The visible shell round a delivery robot's cargo hold stands on a rim of 360 × 524 mm with gently bulged sides, and carries neither cargo nor lid. Counted from that rim and its middle, a 3 mm ledge of 345 × 509 mm, its underside 273 up, presses it down through 15 mm foam tape; four 12 mm hexagon posts pass at ±139 and ±200, cable bundles on the centreline at ±228, and a cargo bin, 263 × 381 mm at the top, stands inside with its floor on a separate stage of 233 × 397 mm. Radars screw to its floor by two M3 screws 44 apart, 252 from the middle, and look out through the end walls; 200 shells a year, from -10 to 40 °C and in rain.

Radar has to see through the shell, and 200 a year won't carry an injection tool of this size. Rotomoulded HDPE suits both: it is moulded shut with a 3 mm wall, then the mouth and the middle of the floor are routed out. The belly, 386 × 550 mm, is where the mould parts.

Rotomoulding is loose, so the fits are too. A rebate in the rim takes the ledge flush with 4.5 mm of play all round. Over a half length of 259 mm, 1 % of moulding error is 2.6 mm and 30 K of cold about 1.4.

The rebate's floor is 263 mm up, which squeezes the tape to 10 mm. A shell 2.6 mm short still squeezes it by 2.4; 30 K of cold takes about 1.4 off its height as well, which leaves about 1. Post holes are 16 mm, cable holes 20.

CAD program (CadQuery, mm):

```python
"""Tub. One seamless shell that stands on a rim; its mouth and the middle of its floor are routed out. The origin lies 231 below the middle of that rim, with z up and y along the shell."""

import math
import cadquery as cq

Z = cq.Vector(0, 0, 1)
SIDES = (1, -1)  # left, right
ENDS = (-1, 1)  # front, rear
CLEAR = {3: 3.4, 4: 4.5, 6: 6.6}
THICK = 3
LEAD_IN = 0.5
DECK_Z = 190
TUB_W, TUB_L, TUB_R, TUB_SIDE_BULGE, TUB_END_BULGE = 386, 550, 95, 11, 19
TUB_Z, TUB_TOP, TUB_BELLY_Z = 231, 507, 445
TUB_FOOT_INSET, TUB_FOOT_R, TUB_TOP_INSET, TUB_TOP_R = 7, 6, 7, 8
TUB_WALL, TUB_MOUTH_INSET, TUB_FLOOR_INSET = 3, 31, 68
REBATE_INSET, REBATE_R, REBATE_Z = 16, 1.5, 494  # the ledge lies in it, flush with the rim, with room for the moulding's 1 % and its shrinking in frost
POST_AT = (139, 200)
POST_HOLE = 16
RADAR_HOLES = 44
RADAR_Y = 252
HARNESS_HOLE = 20
RISER_Y = 228
LID_Z = 511


def corners(width, length):
    return [(i * width / 2, j * length / 2) for i in SIDES for j in ENDS]


POST_HOLES = corners(2 * POST_AT[0], 2 * POST_AT[1])
RADAR_SCREW_AT = corners(RADAR_HOLES, 2 * RADAR_Y)
RISERS = [(0, end * RISER_Y) for end in ENDS]  # the cable bundles pass here, one in front and one behind


def holes(places, d, depth=2 * THICK):
    return cq.Workplane("XY", origin=(0, 0, TUB_Z)).pushPoints(places).circle(d / 2).extrude(depth, both=True)


def plan(inset=0):
    """The body's outline from above: four shallow arcs and four round corners."""
    x, y = TUB_W / 2 - TUB_SIDE_BULGE, TUB_L / 2 - TUB_END_BULGE
    outline = (
        cq.Workplane("XY")
        .moveTo(x, -y)
        .threePointArc((TUB_W / 2, 0), (x, y))
        .threePointArc((0, TUB_L / 2), (-x, y))
        .threePointArc((-TUB_W / 2, 0), (-x, -y))
        .threePointArc((0, -TUB_L / 2), (x, -y))
        .close()
        .val()
    )
    outline = outline.fillet2D(TUB_R, outline.Vertices())
    return outline.offset2D(-inset)[0] if inset else outline


def slab(inset, bottom, top):
    outline = plan(inset).moved(cq.Location((0, 0, bottom)))
    return cq.Workplane(obj=outline).toPending().extrude(top - bottom)


def round_the_plan(section):
    """A section, drawn as (distance outward, height), carried all round the body's outline."""
    parts = []
    for arc in plan().Edges():
        centre, start, end = arc.arcCenter(), arc.startPoint(), arc.endPoint()
        start = start if (start - centre).cross(end - centre).z > 0 else end
        out = (start - centre).normalized()
        face = section.moved(cq.Location(cq.Plane(start, out, out.cross(Z))))
        parts.append(cq.Solid.revolve(face, math.degrees(arc.Length() / arc.radius()), centre, centre + Z))
    return cq.Workplane(obj=parts[0].fuse(*parts[1:]).clean())


def round_corner(face, point, radius):
    corner = min(face.Vertices(), key=lambda v: (v.Center() - point).Length)
    return face.fillet2D(radius, [corner])


def tub_body(wall=0):
    """The tub as one solid, or with a wall the room inside it: it swells from the foot to the belly and rolls in to the ledge's rebate."""
    foot, top = cq.Vector(-TUB_FOOT_INSET, TUB_Z), cq.Vector(-TUB_TOP_INSET, TUB_TOP)
    crest, root = cq.Vector(-REBATE_INSET, TUB_TOP), cq.Vector(-REBATE_INSET - LEAD_IN, REBATE_Z)
    belly = cq.Vector(0, TUB_BELLY_Z)
    inner = [cq.Vector(-2 * TUB_MOUTH_INSET, z) for z in (TUB_Z, REBATE_Z)]
    edges = cq.Wire.makePolygon([foot, *inner, root, crest, top]).Edges()
    edges.append(cq.Edge.makeTangentArc(belly, cq.Vector(0, 1), top))
    edges.append(cq.Edge.makeTangentArc(belly, cq.Vector(0, -1), foot))
    section = cq.Face.makeFromWires(cq.Wire.assembleEdges(edges))
    section = round_corner(section, top, TUB_TOP_R)
    section = round_corner(section, crest, REBATE_R)
    section = round_corner(section, root, TUB_WALL)
    section = round_corner(section, foot, TUB_FOOT_R)
    if wall:
        section = cq.Face.makeFromWires(section.outerWire().offset2D(-wall)[0])
        section = section.fillet2D(REBATE_R, [max(section.Vertices(), key=lambda v: v.Center().y)])
    return round_the_plan(section).union(slab(1.5 * TUB_MOUTH_INSET, TUB_Z + wall, REBATE_Z - wall))


tub = (
    tub_body()
    .cut(tub_body(TUB_WALL))
    .cut(slab(TUB_MOUTH_INSET, TUB_BELLY_Z, LID_Z))
    .cut(slab(TUB_FLOOR_INSET, DECK_Z, TUB_BELLY_Z))
    .cut(holes(POST_HOLES, POST_HOLE))
    .cut(holes(RISERS, HARNESS_HOLE))
    .cut(holes(RADAR_SCREW_AT, CLEAR[3]))
)

result = tub
```
